Two 1.6 mm steel capillaries leave an instrument sideways through a notch in its hood. When the hood swings up, something fixed must hold them in place.

- Datum: the front face of a steel cabinet and a threaded M3 hole in it.
- The cabinet also has an upright slot, 2.2 x 8.8 mm, 76 mm below the hole and 13 mm outboard.
- Hood: the inside of its side wall is 21 mm outboard of the hole. The notch runs from 64 mm below the hole to 3 mm above it, and from the cabinet to 9 mm forward.
- The capillaries are laid in with their end fittings already on, about 18 mm apart in height.
- An M3 screw with its head outward is carried 72 mm below the hole and 10 mm forward.
- Solvent may run down the capillaries. Quantity: 400 a year.

The guide is a small plate standing out from the cabinet, just inside the hood's wall: 1.5 mm 304 stainless, bare because solvent can reach it, laser-cut, bent once and tumbled.

Two slots, 4 mm wide and 18 mm apart, are open at the front edge, so a capillary is laid in sideways and its fittings needn't pass. They end 5.5 mm from the cabinet, inside the 9 mm notch, so the tubes go straight out and the hood clears them.

A 20 mm high flange at the top takes one screw. A tongue at the foot goes through the cabinet's slot, and 76 mm from the screw it stops the plate from turning. That saves a second screw. The plate is 94 mm high and reaches 25 mm forward, with its front corners rounded to 4 mm. A 4.2 mm hole takes a pressed-in nut for the outward M3 screw. It must be the hardened kind for stainless sheet, as an ordinary one is too soft to bite into 304.

The plate is narrowest behind the slots. The bend starts 3 mm off the cabinet, and a back edge straight down from there would leave 2.5 mm of metal; that yields at 0.33 N m, and tightening the outward screw takes about 1 N m. So the edge below the flange goes on to 0.5 mm from the cabinet: 5 mm of metal bears 1.3 N m. A relief cut, 2 mm high, parts this edge from the bend.

CAD program (FreeCAD, mm):

```python
"""Capillary guide, placed as in the instrument: x outboard, y to the rear, z up.

The cabinet's front face is at y = 237, and its M3 hole at x = 116, z = 276.
"""

from math import cos, radians, sin
import FreeCAD as App
import Part
from FreeCAD import Vector

CHASSIS = 1.5
SKIN = 1
CLINCH_HOLE = 4.2
CABINET = 236
TONGUE_Z = 200
SLOT_Y = 228
STUD_Z = 204
GUIDE_SCREW = Vector(116, CABINET + SKIN - CHASSIS, 276)
GUIDE_STUD = Vector(130, SLOT_Y - 1, STUD_Z)


def bend(x, y, r):
    """Quarter arc about (x, y), from +x to +y."""
    mid = Vector(x + r * cos(radians(45)), y + r * sin(radians(45)), 0)
    return Part.Arc(Vector(x + r, y, 0), mid, Vector(x, y + r, 0)).toShape()


def slot(x, y, z, length, width):
    """Cutter for a round-ended slot along y, centred on (y, z), through the sheet behind x."""
    r = width / 2
    y0, y1 = y - length / 2 + r, y + length / 2 - r
    a, b = Vector(x, y0, z - r), Vector(x, y1, z - r)
    c, d = Vector(x, y1, z + r), Vector(x, y0, z + r)
    outline = Part.Wire([
        Part.LineSegment(a, b).toShape(),
        Part.Arc(b, Vector(x, y1 + r, z), c).toShape(),
        Part.LineSegment(c, d).toShape(),
        Part.Arc(d, Vector(x, y0 - r, z), a).toShape(),
    ])
    return Part.Face(outline).extrude(Vector(-CHASSIS, 0, 0))


x, back = GUIDE_STUD.x, CABINET + SKIN
bend_x, bend_y = x - 2 * CHASSIS, back - 2 * CHASSIS

guide = Part.makeBox(CHASSIS, bend_y - 212, 286 - 192, Vector(x - CHASSIS, 212, 192))
corners = [e for e in guide.Edges if abs(e.CenterOfMass.y - 212) < 0.01 and e.BoundBox.ZLength < 0.01]
guide = guide.makeFillet(4, corners)

# flange for the screw, 21 wide, on the top 20 of the back edge
tip = x - 21
section = Part.Wire([
    bend(bend_x, bend_y, 2 * CHASSIS),
    Part.makePolygon([
        Vector(bend_x, back, 0),
        Vector(tip, back, 0),
        Vector(tip, back - CHASSIS, 0),
        Vector(bend_x, back - CHASSIS, 0),
    ]).Edges[0],
    Part.LineSegment(Vector(tip, back, 0), Vector(tip, back - CHASSIS, 0)).toShape(),
    Part.LineSegment(Vector(tip, back - CHASSIS, 0), Vector(bend_x, back - CHASSIS, 0)).toShape(),
    bend(bend_x, bend_y, CHASSIS),
    Part.LineSegment(Vector(x - CHASSIS, bend_y, 0), Vector(x, bend_y, 0)).toShape(),
])
flange = Part.Face(section).extrude(Vector(0, 0, 20))
flange.translate(Vector(0, 0, 266))

# below the flange the back edge goes on to 0.5 from the cabinet, which leaves 5 of metal behind the slots
edge = Part.makeBox(CHASSIS, back - 0.5 - bend_y, 264 - 192, Vector(x - CHASSIS, bend_y, 192))

tongue = Part.makeBox(CHASSIS, 7, 8, Vector(x - CHASSIS, back - 4, TONGUE_Z - 4))  # goes into the cabinet and stops it turning
guide = guide.multiFuse([flange, edge, tongue]).removeSplitter()
guide = guide.cut(Part.makeBox(CHASSIS, 1, 2, Vector(x - CHASSIS, bend_y - 1, 264)))  # takes the relief between edge and flange past the bend's start

guide = guide.cut([slot(x, 212, z, 39, 4) for z in (228, 246)])  # pump and column capillaries
guide = guide.cut(Part.makeCylinder(3.4 / 2, 8, GUIDE_SCREW - Vector(0, 1, 0), Vector(0, 1, 0)))
guide = guide.cut(Part.makeCylinder(CLINCH_HOLE / 2, 4, GUIDE_STUD - Vector(CHASSIS + 1, 0, 0), Vector(1, 0, 0)))

result = guide.removeSplitter()
Part.show(result)
```
